An oil cylinder helps to hold up a robot's arm, and there are two on each robot: 600 barrels a year.

Measure from the end at the rod's side. A gland screws in there and a plain cap at the other end, each with 20 mm of M68 x 2 thread. The gland's O-ring seals between 30 and 36 mm in. The piston and its soft seal run in a bore of 63 and go in from the rod's side, before the gland. With piston and both end pieces in place, the stroke asks for 413 mm over all. A gas vessel is clamped alongside, in clamps that will be cut to suit; keep the outside to 90 mm.

Oil stands at 110 to 150 bar on the rod's side, 190 at the end of a fast stroke, and a bursting disc limits it to 250. The pull on the ends is then up to 58 kN. The cylinder has no cover against dust and hose water.

Honed tube comes with the seal's running surface finished, so I take S355 tube of 63 bore and 80 outside and turn only its ends. At 250 bar the bore sees 25 x (40^2 + 31.5^2) / (40^2 - 31.5^2) = 107 MPa, less than a third of its yield.

Both ends are alike. The M68 thread is followed by a relief 4 mm long and 68.6 across. That is the thinnest place, with 5.7 mm of wall. It lies outside the O-ring, so it carries no oil pressure, only the pull: 58,000 / 1330 mm2 = 44 MPa.

From the relief a cone leads from 66 down to 63 over 4 mm, about 20 degrees, so that piston seal and O-ring are squeezed gently and not cut. The honed bore begins 29 mm in, just before the place where the O-ring sits. The outside stays plain for the clamps and is painted.

CAD program (build123d, mm):

```python
"""Barrel. Of honed tube. Its end at the rod's side is z = 507 and the cap's end z = 94; z = 0 is the pivot beyond the cap, on which the cylinder swings."""

import math
from build123d import *

CYLINDER_BORE = 63
BARREL_D = 80
BARREL_Z, BARREL_THREAD = (94, 507), (68, 2, 20)  # from the pivot; thread's diameter, pitch and length
BORE_LEAD_IN = (1.5, 4)


def broken(profile):
    """The corners of a profile; one given as (r, z, c) is chamfered by c."""
    points = []
    for k, p in enumerate(profile):
        for other in (profile[k - 1], profile[(k + 1) % len(profile)]) if len(p) > 2 else (None,):
            share = p[2] / math.dist(p[:2], other[:2]) if other else 0
            points.append((p[0] + share * (other[0] - p[0]), p[1] + share * (other[1] - p[1])) if other else p)
    return points


def sketch(points, plane=Plane.XY, radius=0):
    """A polygon on a plane, its corners rounded if asked."""
    face = Face(Wire.make_polygon(points))
    return plane * (face.fillet_2d(radius, face.vertices()) if radius else face)


def spin(profile, plane=Plane.XY, mode=Mode.ADD, cast=False):
    """Revolves (radius, height) points about a plane's z. A third number is a chamfer, or on a casting a radius."""
    section = sketch([p[:2] for p in profile] if cast else broken(profile))
    for r, z, radius in [p for p in profile if cast and len(p) > 2]:
        section = section.fillet_2d(radius, [section.vertices().sort_by_distance((r, z, 0))[0]])
    revolve(Plane(plane.origin, plane.x_dir, -plane.y_dir) * section, Axis(plane.origin, plane.z_dir), mode=mode)


BORE_R = CYLINDER_BORE / 2
THREAD_R = BARREL_THREAD[0] / 2
RELIEF = 4  # at a thread's end


def barrel_end(z, way):
    """Thread, relief and the seals' lead-in of 20 degrees, from an end at z into the bore."""
    deep = BARREL_THREAD[2] + 1
    return [(r, z + way * down) for r, down in ((THREAD_R, 0), (THREAD_R, deep), (THREAD_R + 0.3, deep), (THREAD_R + 0.3, deep + RELIEF),
                                                (BORE_R + BORE_LEAD_IN[0], deep + RELIEF), (BORE_R, deep + RELIEF + BORE_LEAD_IN[1]))]


BARREL_PROFILE = [*[(BARREL_D / 2, z, 0.5) for z in BARREL_Z], *barrel_end(BARREL_Z[1], -1), *barrel_end(BARREL_Z[0], 1)[::-1]]

with BuildPart() as barrel:
    spin(BARREL_PROFILE)

result = barrel.part
```
